- A glass-braided thermocouple lead runs along the front of a silicon wafer. This part grips it near the rim, so that pulls don't reach the junction at the middle.
- Datum: a point on the wafer's front, 90 mm from its middle, under the lead's axis.
- The lead is 1.3 mm across, with its axis 0.8 mm above the face, along the radius.
- Pull on the lead: 10 N along the wafer.
- Room: 4 mm from the datum toward the rim, as the wafer's outer 6 mm is kept free for handling, and 3 mm above the face.
- The wafer's face is flat here and may be roughened, but not cut.
- Up to 510 °C in air or nitrogen, with nothing that fouls a silicon line.
- Needed: 1,000 a year.

A clip would need a hole or an edge to hold on to, and there is neither within the room given. A dab of refractory cement, worked into the braid and baked on a matted spot, grips the lead and the silicon at once and expands much as silicon does.

The foot is 5 × 4 mm with round ends, 16.6 mm². The 10 N pull puts 0.6 MPa of shear on it. I count on about 3 MPa of adhesion, which needs a pull test. The dab reaches 2.5 mm toward the rim, inside the 4 mm allowed.

At 2.2 mm high it leaves 0.75 mm of cement over the lead, and 0.15 mm runs underneath. Sides leaning 15° and a 0.8 mm top radius suit hand-placed paste. The weak direction is upward: lifting the lead peels the dab from one end.

CAD program (CadQuery, mm):

```python
"""Anchor."""

import cadquery as cq

ANCHOR_L = 5
ANCHOR_W = 4
DAB_H, DAB_SLOPE, DAB_R = 2.2, 15, 0.8  # domed dabs, with a level top
LEAD_D = 1.3
LEAD_Z = 0.8


def dab(length, width):
    """Rounded mound of cement on the wafer's front."""
    return (
        cq.Workplane("XY")
        .slot2D(length, width)
        .extrude(DAB_H, taper=DAB_SLOPE)
        .faces(">Z")
        .edges()
        .fillet(DAB_R)
    )


lead = (
    cq.Workplane("YZ", origin=(0, 0, LEAD_Z))
    .circle(LEAD_D / 2)
    .extrude(ANCHOR_L, both=True)
)
anchor = dab(ANCHOR_L, ANCHOR_W).cut(lead)

result = anchor
```
